- Removable door over a control panel at a vehicle's rear. Through it the fitter sees the controller's lights; with it off, he reaches the terminals.
- Datum: the vehicle's centre line and the ground.
- Space for it: from the centre line to 470 mm left, and from 100 to 365 mm up. A second door lies beyond the centre line.
- It lies flat on a 4 mm sheet with an opening of 380 x 220 mm, centred 230 mm out and 235 mm up.
- Nuts are pressed into that sheet: two M5, 20 mm out and 130 and 335 mm up, and one M6, 440 mm out and 255 mm up.
- A steel frame is welded to its back, 335 x 175 mm inside, 3 mm thick and 30 mm deep, centred 243 mm out and 238 mm up.
- The outside should be smooth, with one fastener that is easily found.
- 40 a year; no load but knocks.

The door is a flat plate with a hole, so it is laser-cut from 4 mm S235 and countersunk. It measures 468 x 263 mm, which leaves 1 mm to each limit of its space. It weighs about 2 kg, and 2.7 kg with the frame on its back, light enough to do without hinges.

The window is 335 x 175 mm with 6 mm corners, flush with the inside of the frame on its back. That frame passes through the opening in the sheet behind and stiffens the door where most of its metal is cut away.

Two M5 countersunk screws hold the edge near the centre line, 20 mm from it. Their heads sink 2.9 mm into the 4 mm sheet and are painted in the door's colour before they go in. Paint laid over them in place would fill their sockets, and they must come out with the door. The outer edge has a 6.6 mm hole for one M6 screw with a visible head, 440 mm out.

The model, in CadQuery:

```python
"""Left door."""

import cadquery as cq

CLEARANCE = {3: 3.4, 4: 4.5, 5: 5.5, 6: 6.6, 8: 9, 10: 11, 12: 13.5, 16: 17.5, 20: 22}  # screw holes, ISO 273 medium
SUNK_HEAD = 2.24  # head of an ISO 10642 screw, in diameters
SKIN, SEAM = 4, 1
SKIRT_Z = 100  # lower limit of the door's space, from the ground
DOOR_X = 470
DOOR_TOP_Z = 365
REAR_WINDOW, REAR_WINDOW_AT = (335, 175), (243, 238)
WINDOW_R = 6
DOOR_LOCK, DOOR_SCREWS = (440, 255), [(20, 130), (20, 335)]

side = -1

x0, x1, z0, z1 = side * SEAM, side * (DOOR_X - SEAM), SKIRT_Z + SEAM, DOOR_TOP_Z - SEAM

window = (
    cq.Workplane("XZ")
    .moveTo(side * REAR_WINDOW_AT[0], REAR_WINDOW_AT[1])
    .rect(*REAR_WINDOW)
    .extrude(SKIN)
    .edges("|Y")
    .fillet(WINDOW_R)
)

door = (
    cq.Workplane("XZ")
    .moveTo((x0 + x1) / 2, (z0 + z1) / 2)
    .rect(abs(x1 - x0), z1 - z0)
    .extrude(SKIN)
    .cut(window)
    .copyWorkplane(cq.Workplane("XZ", origin=(0, -SKIN, 0)))
    .pushPoints([(side * DOOR_LOCK[0], DOOR_LOCK[1])])
    .hole(CLEARANCE[6])
    .copyWorkplane(cq.Workplane("XZ", origin=(0, -SKIN, 0)))
    .pushPoints([(side * x, z) for x, z in DOOR_SCREWS])
    .cskHole(CLEARANCE[5], SUNK_HEAD * 5, 90)  # painted flush heads
)

result = door
```
